A robot's tower carries three portrait displays, each on a tray like this, 900 a year. Take the middle of the display's outer face as datum. The LCD module is 550 × 960 × 14 mm, with 529 × 941 mm active; in front of it go a 574 × 996 × 3 mm cover glass and a frame 3 mm thick. Together they weigh about 11 kg. The LCD is clamped from behind, on four M4 studs pressed into the tray at ±150 mm, 502 mm above and below the datum. The tray stands on a shelf 524 mm below the datum and reaches over a 3 mm roof plate, whose top is 527 mm above it and whose edge lies 9 mm inward. Both have 12 mm pegs, 12 mm high, at ±200 mm and 42 mm inward; the roof also has M5 threads at ±160 mm. Neighbouring posts leave 599 mm of width. On one face a camera 175 mm wide stands on the roof, beginning about 20 mm inward. Two people must be able to lift a display off by itself.

Weight at this height works against the tower's stability, so the tray is aluminium, 1.9 mm thick and about 1 kg. One sheet gives the frame and all four flanges.

The window is 533 × 945 mm: it clears the active area by 2 mm and leaves a rim of 7.5 to 8.5 mm behind which the LCD rests. Folded sides of 19 mm keep the long frame straight.

Above and below, ledges 460 mm wide and 52 mm deep drop over the pegs through 12.4 mm holes. The display hangs safely before the two screws go into the upper ledge. To come off it must rise past 12 mm pegs, so the side flanges stop 16 mm below the underside of the roof plate and don't strike it.

The upper ledge has a notch 190 mm wide for the camera. Only one face needs it, but one tray for all three saves a second part number.

The part in OpenSCAD (millimetres):

```openscad
// Display tray. Its lower ledge stands on the shelf and its upper one lies on the roof plate, each over two pegs. Two screws keep it from being lifted. The origin is the datum; y points up and z inward.

$fn = 96;
eps = 0.01;

SHEET = 1.9;
PLATE = 3.04;
SEAM = 0.5;
CLEAR_5 = 5.5;  // ISO 273, medium
TOWER_Z = 500;
CAP_Z = 1549;
TOP_Z = CAP_Z - SEAM;
FRAME_H = TOP_Z - TOWER_Z;
LCD_WINDOW = [533, 945];
LCD_SCREW = [150, 466];
TRAY_W = 594;
TRAY_SIDE = 19;
TRAY_LEDGE = [460, 52];
HANG = [200, 42];
PEG_D = 12;  // each display hangs on four pegs, two below and two above
PEG_H = 12;
PEG_PLAY = 0.4;
DISPLAY_LIFT = PEG_H + 2;
HANG_SCREW_X = 160;
LEDGE_NOTCH = [190, 12];
CLAMP_STUD_Y = 502;

function bend_radius(t) = ceil(t);

function arc(centre, r, from, to, steps = 24) =
    [for (i = [0:steps]) let (a = from + (to - from) * i / steps) centre + r * [cos(a), sin(a)]];

x = TRAY_W / 2;
y = FRAME_H / 2;
zone = bend_radius(SHEET) + SHEET;
ledge = TRAY_LEDGE[0];
deep = TRAY_LEDGE[1];
top = y + PLATE + SHEET;
side_start = zone + 4 - y;
side_end = y - DISPLAY_LIFT - 2;

module rounded_rectangle(size, r) {
    offset(r = r) square([size[0] - 2 * r, size[1] - 2 * r], center = true);
}

// Section of folded sheet: the outer corner is at the origin, and the flange rises along y.
module folded(width, t) {
    r = bend_radius(t);
    bend = [r + t, r + t];
    polygon(concat(
        [[r + t + 3, 0]],
        arc(bend, r + t, 270, 180),
        [[0, width], [t, width]],
        arc(bend, r, 180, 270),
        [[r + t + 3, t]]
    ));
}

// A flange whose outer edge runs along x, with the sheet towards +y.
module flange(length, width, t) {
    rotate([90, 0, 90]) linear_extrude(length) folded(width, t);
}

// A hole through the ledge whose outer face is at edge; s is the side it faces.
module bore(px, edge, s, d) {
    translate([px, edge - s * SHEET / 2, HANG[1]])
        rotate([90, 0, 0])
            cylinder(d = d, h = SHEET + 2 * eps, center = true);
}

module sheet() {
    translate([0, 0, PLATE]) linear_extrude(SHEET) difference() {
        union() {
            square([2 * (x - zone), 2 * (y - zone)], center = true);
            translate([-ledge / 2, 0]) square([ledge, top - zone]);
        }
        rounded_rectangle(LCD_WINDOW, 2);
        for (i = [-1, 1], j = [-1, 1])
            translate([i * LCD_SCREW[0], j * CLAMP_STUD_Y]) circle(d = 4);
    }
}

difference() {
    union() {
        sheet();

        // sides
        for (m = [0, 1]) mirror([m, 0, 0])
            translate([x, side_start, PLATE]) rotate([0, 0, 90])
                flange(side_end - side_start, TRAY_SIDE, SHEET);

        // ledges
        translate([-ledge / 2, -y, PLATE]) flange(ledge, deep, SHEET);
        translate([ledge / 2, top, PLATE]) rotate([0, 0, 180]) flange(ledge, deep, SHEET);
    }

    for (side = [-1, 1]) {
        bore(side * HANG[0], -y, -1, PEG_D + PEG_PLAY);
        bore(side * HANG[0], top, 1, PEG_D + PEG_PLAY);
        bore(side * HANG_SCREW_X, top, 1, CLEAR_5);
    }

    // clears the camera
    translate([0, top + eps, PLATE + LEDGE_NOTCH[1] + deep / 2])
        rotate([90, 0, 0])
            linear_extrude(SHEET + 2 * eps)
                rounded_rectangle([LEDGE_NOTCH[0], deep], 5);
}
```
